An air cylinder on a vacuum valve needs its open end covered against dirt and fingers. The cylinder's end face is z = 0, 65 mm square with 4 mm corner radii.

Requirements:
- Fix to two M3 tapped holes at (−18.5, −27.5) and (18.5, 27.5) with M3 × 8 pan-head screws, heads 5.6 mm across, at least 6 mm in the thread.
- Four M4 socket screws at x, y = ±27, heads 7 mm across and 4 mm high, must come out with the cover in place.
- A central stem moves 13 mm. When open, its 10 mm nut reaches z = 6.6 and its 6 mm thread ends at z = 9.5.
- The stem's 4.5 mm tail ends at z = 12.5 shut and 25.5 open. It must show the open state by sight and touch, and be hidden when shut.
- Let about 36 cm³ of air in and out at each stroke.
- Withstand 120 °C.
- Quantity: 3,000 a year.

At 3,000 a year a simple two-part mould is justified, and glass-filled PA6 stays stiff at 120 °C. The shape draws straight off: 1° of draft outside, inside and in the screw wells, and no undercut.

The cover is 14 mm high with a nominal 1.5 mm wall, so its ceiling is at z = 12.5, 3 mm above the open stem's thread. The tail's tip lies 1.5 mm below the top when shut and stands 11.5 mm out when open. It passes a 5.5 mm hole.

Two wells with 1 mm walls reach down to the cylinder. Their 1.5 mm floors take the screw heads, so tightening presses plastic against metal and does not bend the roof. The M3 × 8 screws keep 6.5 mm in the thread.

Four 7.5 mm holes let the main screws out. Plain heads, 7 mm across, would pass a 7.2 mm hole, but a knurled M4 head may measure 7.22 mm and would catch in it. The same holes pass the piston's air.

CAD program (OpenSCAD, mm):

```openscad
// Cover.

$fn = 96;

SIDE = 65;
CORNER = 27;  // main screws, from both middle planes
SCREW_PLACES = [for (x = [-CORNER, CORNER], y = [-CORNER, CORNER]) [x, y]];
CYLINDER_R = 4;
TAIL_D = 4.5;
COVER_H = 14;
COVER_R = 1.3;
COVER_WALL = 1.5;
COVER_INNER_R = 0.5;
DRAFT = 1;
COVER_SCREWS = [[-18.5, -27.5], [18.5, 27.5]];
WELL_D = 6;  // wells for the cover screws
WELL_WALL = 1;
WELL_HOLE = 3.4;
KEY_HOLE = 7.5;  // over the main screws, passes knurled heads too
TAIL_HOLE = TAIL_D + 1;
COVER_DEPTH = COVER_H - COVER_WALL;
WELL_FLARE = COVER_DEPTH * tan(DRAFT);
ARC_STEPS = 16;
eps = 0.01;

// A drafted wall from z = low, rounded into the plane z = h: [inset, z] points.
function wall_profile(low, h, r) =
    let (centre = (h - r) * tan(DRAFT) + r / cos(DRAFT))
    concat(
        [[low * tan(DRAFT), low]],
        [for (i = [0 : ARC_STEPS])
            let (a = DRAFT + (90 - DRAFT) * i / ARC_STEPS)
            [centre - r * cos(a), h - r + r * sin(a)]]
    );

// Square block with drafted sides, round corners and a rounded top edge.
module drafted_block(inset, low, h, r) {
    radius = CYLINDER_R - inset;
    at = SIDE / 2 - CYLINDER_R;
    points = [for (p = wall_profile(low, h, r)) [radius - p[0], p[1]]];
    hull()
        for (x = [-at, at], y = [-at, at])
            translate([x, y, 0])
                rotate_extrude()
                    polygon(concat([[0, low]], points, [[0, h]]));
}

// Outside of a screw well, flaring into the ceiling of the cover.
module well() {
    low = -2 * eps;
    radius = WELL_D / 2 + WELL_WALL;
    points = [for (p = wall_profile(low, COVER_DEPTH, COVER_INNER_R)) [radius + p[0], p[1]]];
    top_r = points[len(points) - 1][0];
    rotate_extrude()
        polygon(concat(
            [[0, low]],
            points,
            [[top_r, COVER_DEPTH + eps], [0, COVER_DEPTH + eps]]
        ));
}

// The room under the cover, round the two screw wells.
module cover_hollow() {
    difference() {
        drafted_block(COVER_WALL, -eps, COVER_DEPTH, COVER_INNER_R);
        for (at = COVER_SCREWS)
            translate(at) well();
    }
}

module through_hole(d) {
    translate([0, 0, -1]) cylinder(d = d, h = COVER_H + 2);
}

module cover() {
    difference() {
        drafted_block(0, 0, COVER_H, COVER_R);
        cover_hollow();
        for (at = COVER_SCREWS)
            translate(at) {
                translate([0, 0, COVER_WALL])
                    cylinder(
                        r1 = WELL_D / 2,
                        r2 = WELL_D / 2 + WELL_FLARE + eps * tan(DRAFT),
                        h = COVER_DEPTH + eps
                    );
                through_hole(WELL_HOLE);
            }
        for (at = SCREW_PLACES)
            translate(at) through_hole(KEY_HOLE);
        through_hole(TAIL_HOLE);
    }
}

cover();
```
